A robot's cameras stand on a fixed hollow column, 200 of which are needed a year. Its lower end, the datum, sits on a 130 mm round foot; a cap carrying the camera head sits at 497 mm. Inside, a 16 mm square cable post stands 24 mm off centre toward the rear, with cables tied along it. Two weatherproof sensors of 35 g each screw into the front through M12 × 1 threads, at 374 and 431 mm. During assembly a rubber sealing ring is pushed down over the outside, past both sensor holes, to seal the roof. Somebody leaning just below the head can push 324 N fore or aft, 610 mm above the datum. The cameras should hardly move, and it stands in the rain.

The ring has to slide and seal on the outside, so a round drawn tube suits. I saw 88.9 × 3 mm aluminium to 497 mm. The bore of 82.9 mm leaves room round the post for cables and for the sensors' inner ends.

At the foot, 324 N × 610 mm = 198 Nm acts on a section modulus of 16,800 mm³, which is 12 MPa. That is low even for 6061 softened by welding. The same push bends a column of this section by about 0.5 mm at its point of action, so the picture stays steady.

The wall also has to hold the sensors. At 3 mm it gives an M12 × 1 thread at least 2 turns after countersinking, enough for 35 g. The countersinks open the mouths to 14 mm, because a sharp thread edge would cut the sealing ring as it passes. The tube's surface curves away at the sides, so a 13 mm countersink would be only 12.2 mm wide across the column and would break the edge there by less than 0.1 mm. At 14 mm the mouth is 13 mm wide across the column, and the edge is broken by at least 0.5 mm all round. Before coating, the mouths are smoothed by hand. The tube is powder-coated after the foot and cap are welded on.

The part in FreeCAD (millimetres):

```python
"""Mast tube."""

import FreeCAD as App
import Part
from FreeCAD import Vector

Y = Vector(0, 1, 0)
TOWER_Z = 579
MAST_D = 88.9
MAST_WALL = 3
FOOT_T = 10
MAST_TOP = 1092
MAST_CAP_T = 6
MAST_Z = TOWER_Z + FOOT_T
MAST_L = MAST_TOP - MAST_CAP_T - MAST_Z
AIR_SENSOR_Z, MICROPHONE_Z = 1020, 963
SENSOR_THREAD, SENSOR_MOUTH = 12, 14  # M12 x 1, countersunk because the sealing ring slides across; the mouth is 13 wide across the column


def sleeve(bore, outside, length):
    return Part.makeCylinder(outside / 2, length).cut(Part.makeCylinder(bore / 2, length))


SENSOR_HOLES = [Vector(0, -MAST_D / 2, z - MAST_Z) for z in (AIR_SENSOR_Z, MICROPHONE_Z)]

tube = sleeve(MAST_D - 2 * MAST_WALL, MAST_D, MAST_L)
for spot in SENSOR_HOLES:
    hole = Part.makeCylinder(SENSOR_THREAD / 2, 2 * MAST_WALL, spot, Y)
    # a 90 degree countersink is as deep as it is wider in radius
    sink = Part.makeCone(SENSOR_MOUTH / 2, SENSOR_THREAD / 2, (SENSOR_MOUTH - SENSOR_THREAD) / 2, spot, Y)
    tube = tube.cut(hole.fuse(sink))

result = tube.removeSplitter()
Part.show(result)
```
